First gear of a small wheel drive, pressed on the motor's shaft.

- Shaft: 2 mm, knurled, free from 1.5 to 6.5 mm above the motor's face.
- Mating gear: 44 teeth, module 0.5, 20° pressure angle, profile shift −0.3, face from 2.2 to 5.2 mm above the motor's face. Centre distance 14 mm.
- Torque: 3 mN m in normal running, 11 mN m at peak, in both directions.
- Speed: up to 5,400 rpm.
- Runs greased in a closed housing, in a living room, so it should be quiet.
- Two per product, 120,000 a year.

The centre distance settles the tooth count: 2 × 14/0.5 − 44 = 12. Twelve standard teeth would be undercut, so the profile is shifted by +0.3, which also balances the mating gear's −0.3.

At peak the tooth force is 11 mN m/3 mm = 3.7 N. Over 3 mm of face, with a form factor of 0.25, the root sees 3.7/(3 × 0.5 × 0.25) = 10 MPa. Acetal bears that, runs quietly and can be moulded complete.

The pinion is 4.3 mm long, from 2.1 to 6.4, so it covers the mating face at both ends and clears the motor's boss. Its bore is 1.92 mm, a press fit of 0.08 on the knurl, with a chamfer to lead the shaft in. About 1.6 mm of wall remains under the tooth roots. The gate is on the end face, where it marks no tooth.

CAD program (FreeCAD, mm):

```python
"""Motor pinion."""

import math
import FreeCAD as App
import Part
from FreeCAD import Vector

LEAD_IN, GRIP = 0.3, 0.08                          # chamfer at a hole's mouth; interference of a pin or peg in plastic
MODULE, TEETH = 0.5, 12
SHIFT, BACKLASH = 0.3, 0.15
PLANE_A = 2.2
SHAFT = 2


def polar(r, angle):
    return Vector(r * math.cos(math.radians(angle)), r * math.sin(math.radians(angle)), 0)


def gear(module, teeth, shift):
    """An involute outline of 20 degrees, with a tooth on +x."""
    pressure, pitch_r = math.radians(20), module * teeth / 2
    base, root, tip = pitch_r * math.cos(pressure), pitch_r + module * (shift - 1.25), pitch_r + module * (shift + 1)
    involute = lambda angle: math.tan(angle) - angle
    half = lambda r: math.degrees((math.pi / 2 + 2 * shift * math.tan(pressure) - BACKLASH) / teeth + involute(pressure) - involute(math.acos(min(base / r, 1))))
    foot = max(base, root)
    flank, edges = (foot, (foot + tip) / 2, tip), []
    for k in range(teeth):
        at = k * 360 / teeth
        rise, fall = [polar(r, at - half(r)) for r in flank], [polar(r, at + half(r)) for r in flank[::-1]]
        edges += [Part.Arc(*rise).toShape(), Part.makeLine(rise[2], fall[0]), Part.Arc(*fall).toShape()]
        left, right = at + half(foot), at + 360 / teeth - half(foot)
        gap = [polar(r, a) for r, a in ((foot, left), (root, left), (root, right), (foot, right))]
        edges += [Part.makeLine(p, q) for p, q in zip(gap, gap[1:]) if p.distanceToPoint(q) > 1e-6]
    return Part.Face(Part.Wire(edges))


start, end = PLANE_A - 0.1, 6.4
bore_r = (SHAFT - GRIP) / 2
neck = LEAD_IN + 0.1

teeth = gear(MODULE, TEETH, SHIFT)
teeth.translate(Vector(0, 0, start))
pinion = teeth.extrude(Vector(0, 0, end - start))

# Holes with a lead-in at their mouth.
pinion = pinion.cut(Part.makeCylinder(bore_r, 7 - start, Vector(0, 0, start)))
pinion = pinion.cut(Part.makeCone(bore_r + LEAD_IN, bore_r + LEAD_IN - neck, neck, Vector(0, 0, start)))

result = pinion
Part.show(result)
```
